- With this nut the setter sets how hard a lathe's collet grips. It moves the holder of the clamping fingers along the spindle and backs it up.
- The spindle's tail has a thread M56 x 1.5. Measured from the holder's rear face, the thread runs 20 mm back and ends with the shaft.
- The holder is 92 mm in diameter and pushes the nut rearward with about 7 kN whenever the collet is shut.
- It turns at up to 8,000 rpm and must not work loose. Nothing may stick out that could catch a sleeve.
- It is set by hand, with the spindle at rest and little room around it.
- Need: 600 a year, two in each machine.

Fine setting and a sure lock are the whole task. The pitch is given: 10 degrees of turn move the holder by 0.04 mm.

I turn a plain C45 ring, 84 outside and 20 long, which uses all of the thread. Taking half the thread's cylinder as steel in shear, 7 kN over π × 56 × 20 / 2 = 1,760 mm² make 4 N/mm², so hardening isn't needed.

There is no hexagon. Four holes of 6.6 on a 71 circle in the rear face take a pin spanner from behind, and the outside stays smooth. Two radial M6 holes, opposite each other and midway between the spanner's holes, take set screws that lock the nut on its thread. A brass pad, 4.8 across and 3 thick, goes in under each screw, as bare steel would bruise the thread and spoil the next setting. The wall is 14 thick, so an 8 mm screw on its pad sinks 3 below the surface.

One screw alone leaves the nut out of balance. Its tapped hole takes about 2.5 g out of the wall, and screw and pad put back only about 1.6 g, which leaves some 35 g·mm: at 8,000 rpm a pull of about 25 N that goes round with the spindle. It changes place with every setting, so balancing the spindle can't cure it. The second hole, with the same pad and screw, cancels it, so neither screw may be left out.

The part in OpenSCAD (millimetres):

```openscad
// Adjusting nut. x runs rearward along the spindle's axis; the holder's rear face is at x = 575.

$fn = 192;

CHAMFER = 0.5;

start = 575;
end = 595;
outside_d = 84;
inside_d = 56;

pin_d = 6.6;
pin_circle_d = 71;
pin_count = 4;
pin_start = 585;

screw_d = 6;
screw_x = 585;
screw_end = -20;

eps = 0.01;

// A ring along x, chamfered at both ends of its outside and its bore
module ring(start, end, outside_d, inside_d, c = CHAMFER) {
    ro = outside_d / 2;
    ri = inside_d / 2;
    rotate([0, 90, 0])
        rotate_extrude()
            polygon([
                [ri + c, start], [ro - c, start],
                [ro, start + c], [ro, end - c],
                [ro - c, end], [ri + c, end],
                [ri, end - c], [ri, start + c]
            ]);
}

// Sets the grip, and is locked by two set screws
difference() {
    ring(start, end, outside_d, inside_d);

    // for a pin spanner
    for (k = [0 : pin_count - 1])
        rotate([45 + 360 * k / pin_count, 0, 0])
            translate([pin_start, pin_circle_d / 2, 0])
                rotate([0, 90, 0])
                    cylinder(h = end - pin_start + eps, d = pin_d);

    // set screws, opposite each other for balance
    for (turn = [0, 180])
        rotate([turn, 0, 0])
            translate([screw_x, screw_end, 0])
                rotate([90, 0, 0])
                    cylinder(h = outside_d / 2 + screw_end + eps, d = screw_d);
}
```
